Please close off the open sloping end of a rack's base runner, so that nobody catches a shoe or a cable on it. Measure along from the runner's end and down from its top face.

The runner's top sheet stops 60 mm from the end. From there, starting 3 mm down at the underside of that sheet, two side walls 3 mm thick, with inner faces 52 mm apart, slope down at 30 degrees. Each has a 4.9 mm hole, 44.4 mm from the end and 25.3 mm down. The floor of the space is a flat plate 44 mm down. Castor screws stand 1.8 mm out of it, 15 mm either side of the centreline, the outer pair 9 mm from the end.

It takes only knocks from feet. The runner is painted after this part goes in, and the welders have no time for it. We use 12,000 a year.

Knocks alone don't need thick sheet, so it is 1.5 mm DC01, blanked, pierced and folded. The sloping face covers 58 mm of the 60 mm run.

Two ears fold down inside the runner's walls. They measure 51.2 mm across, which leaves 0.4 mm a side. Each has a 4.9 mm hole in line with the wall's, for a blind rivet, so there is no welding.

The ears are 19 mm deep and narrow to 26 mm at their tips. Left at full length, their lower corners would run into the floor plate; tapered, they clear it by about 0.7 mm. At the low end a flange turns down vertically and stands on the floor plate, closing the front and supporting the face against a kick. It stays clear of the castor screws. A matching flange at the upper end turns down under the runner's top.

CAD program (FreeCAD, mm):

```python
"""Nose cover. Closes a runner's sloping end. Its ears are riveted to the walls, and the flange at its +x end stands on the floor plate.

Drawn with the sloping face flat on z = 0, the origin at its middle and +x down the slope. On the runner the origin lies
on the centreline, 30 mm from the end and 20.3 mm down, and the part is tilted by 30 degrees.
"""

from math import cos, radians, tan
import FreeCAD as App
import Part
from FreeCAD import Vector

BASE_L = 600
LIGHT_T = 1.5  # sheet of the cover. Every bend has an inside radius of one thickness
HEAVY_T = 3
PLAY = 0.4  # a side, between the ears and the runner's walls
RUNNER_W = 58
RUNNER_FLAT = 480
NOSE_H = 44
NOSE_ANGLE = 30
COVER_RUN, EAR_H, EAR_TIP = 58, 19, 26
RIVET_HOLE = 4.9
RIVET_UP = 10
RIVET_DEEP = 11.5


def setback(angle, t):
    """From the sharp outside corner of a bend to where its radius starts."""
    return 2 * t * tan(radians(angle / 2))


NOSE_RUN = (BASE_L - RUNNER_FLAT) / 2
NOSE_SLOPE = tan(radians(NOSE_ANGLE))
COVER_DROP, EAR_SETBACK, TIP_SETBACK = HEAVY_T + NOSE_RUN / 2 * NOSE_SLOPE, setback(90, LIGHT_T), setback(90 - NOSE_ANGLE, LIGHT_T)
COVER_TOP = (COVER_RUN / 2 / cos(radians(NOSE_ANGLE)) - TIP_SETBACK, RUNNER_W / 2 - HEAVY_T - PLAY - EAR_SETBACK)
COVER_SIDE = (90, [(COVER_TOP[0], 0), (EAR_TIP / 2, EAR_H - EAR_SETBACK)])
COVER_END = (90 - NOSE_ANGLE, [(COVER_TOP[1], 0), (COVER_TOP[1], NOSE_H - COVER_DROP - COVER_RUN / 2 * NOSE_SLOPE - TIP_SETBACK)])


def polygon_face(points):
    """A flat face with its corners at the points."""
    return Part.Face(Part.makePolygon(points + points[:1]))


def flange(edge, angle, outline, t):
    """A flange folded down from the edge at y = `edge` of a sheet with its face on z = 0."""
    w = outline[0][0]
    centre, axis = Vector(0, edge, -2 * t), Vector(-1, 0, 0)
    section = polygon_face([Vector(x, edge, z) for x, z in [(-w, -t), (-w, 0), (w, 0), (w, -t)]])
    bend = section.revolve(centre, axis, angle)
    corners = outline + [(-x, y) for x, y in outline[::-1]]
    panel = polygon_face([Vector(x, edge + y, -t) for x, y in corners]).extrude(Vector(0, 0, t))
    return bend.fuse(panel.rotated(centre, axis, angle))


def folded(top, side, end, t):
    """A flat top, its face on z = 0 and its length along x, with flanges on its sides and ends."""
    sheet = Part.makeBox(2 * top[0], 2 * top[1], t, Vector(-top[0], -top[1], -t))
    side_flange = flange(top[1], *side, t)
    end_flange = flange(top[0], *end, t)
    for turn in (0, 180):
        sheet = sheet.fuse(side_flange.rotated(Vector(0, 0, 0), Vector(0, 0, 1), turn))
        sheet = sheet.fuse(end_flange.rotated(Vector(0, 0, 0), Vector(0, 0, 1), turn + 90))
    return sheet.removeSplitter()


rivet_holes = Part.makeCylinder(
    RIVET_HOLE / 2, 2 * RUNNER_W, Vector(-RIVET_UP, -RUNNER_W, -RIVET_DEEP), Vector(0, 1, 0)
)
cover = folded(COVER_TOP, COVER_SIDE, COVER_END, LIGHT_T).cut(rivet_holes)

result = cover
Part.show(result)
```
